Close the gap between the body and the floor along one side of a rail cart, so that feet and strapping stay out. Heights are from the floor, lengths from the cart's middle. The cover runs between end plates whose inner faces lie 1,250 mm each way, and is welded behind a side plate whose lower edge is at 265 mm; a girder flange lies above, at 285 mm. Round bearing housings, 176 mm across, pass through it at 1,085 mm each way and 125 mm up. Those at one end rock 3.6 mm up and down here, and for service all leave straight downward with their bogie. Separate gates will close the way below them. Jacking posts stand behind the cover at 580 mm each way, with their feet at 40 mm, and a toe jack must reach them. It carries no load but knocks. We need 40 a year.

This is a flat cover with large openings, so I laser-cut it from 6 mm S235 and weld it into the frame; 40 a year justify no press tool. It is 2,500 mm long and reaches up to the flange, which gives a 20 mm lap behind the side plate for the weld.

Each housing gets an arch of 194 mm. That leaves 9 mm all round, and 5.4 mm at full rocking for the scatter of a welded frame. Below the axle the arch runs straight down at full width, so the housing can drop out with its bogie.

The lower edge is stepped. Near the wheels, beyond 790 mm from the middle, it hangs 20 mm over the floor to keep feet out. Between them it stops at 40 mm, level with the jacking posts' feet, so that a toe jack slides under.

The part in build123d (millimetres):

```python
"""Skirt. x runs along the cart from its middle, y upward; y = 0 lies 20 mm below the floor, so the floor is at RAIL_Z."""

from build123d import *

WHEEL_D = 250
FLANGE_H = 20
RAIL_Z = FLANGE_H
AXLE_X, AXLE_Z = 1085, RAIL_Z + WHEEL_D / 2
BODY_X = 1265
SEAM_Z = RAIL_Z + 265
SKIRT_T, SKIRT_LAP, SKIRT_LOW, SKIRT_HIGH, SKIRT_STEP_X = 6, 20, RAIL_Z + 20, RAIL_Z + 40, 790
ARCH_D = 194  # 9 mm round the housing, for 3.6 of rocking and the scatter of the welded frame
END_T = 15
INNER_X = BODY_X - END_T
FLOOR_Z = SEAM_Z + SKIRT_LAP


def both(half):
    """An outline that is symmetric about the y axis, from its right half."""
    return [*half, *((-x, y) for x, y in reversed(half) if x)]


def outline(points):
    """A flat face from its corners, in either direction."""
    area = sum(a[0] * b[1] - b[0] * a[1] for a, b in zip(points, [*points[1:], points[0]]))
    return Face(Wire.make_polygon(points if area > 0 else points[::-1]))


with BuildPart() as skirt:
    with BuildSketch():
        add(outline(both([(SKIRT_STEP_X, SKIRT_HIGH), (SKIRT_STEP_X, SKIRT_LOW), (INNER_X, SKIRT_LOW), (INNER_X, FLOOR_Z)])))
        with Locations((-AXLE_X, AXLE_Z), (AXLE_X, AXLE_Z)):
            Circle(ARCH_D / 2, mode=Mode.SUBTRACT)
            Rectangle(ARCH_D, AXLE_Z, align=(Align.CENTER, Align.MAX), mode=Mode.SUBTRACT)
    extrude(amount=SKIRT_T)

result = skirt.part
```
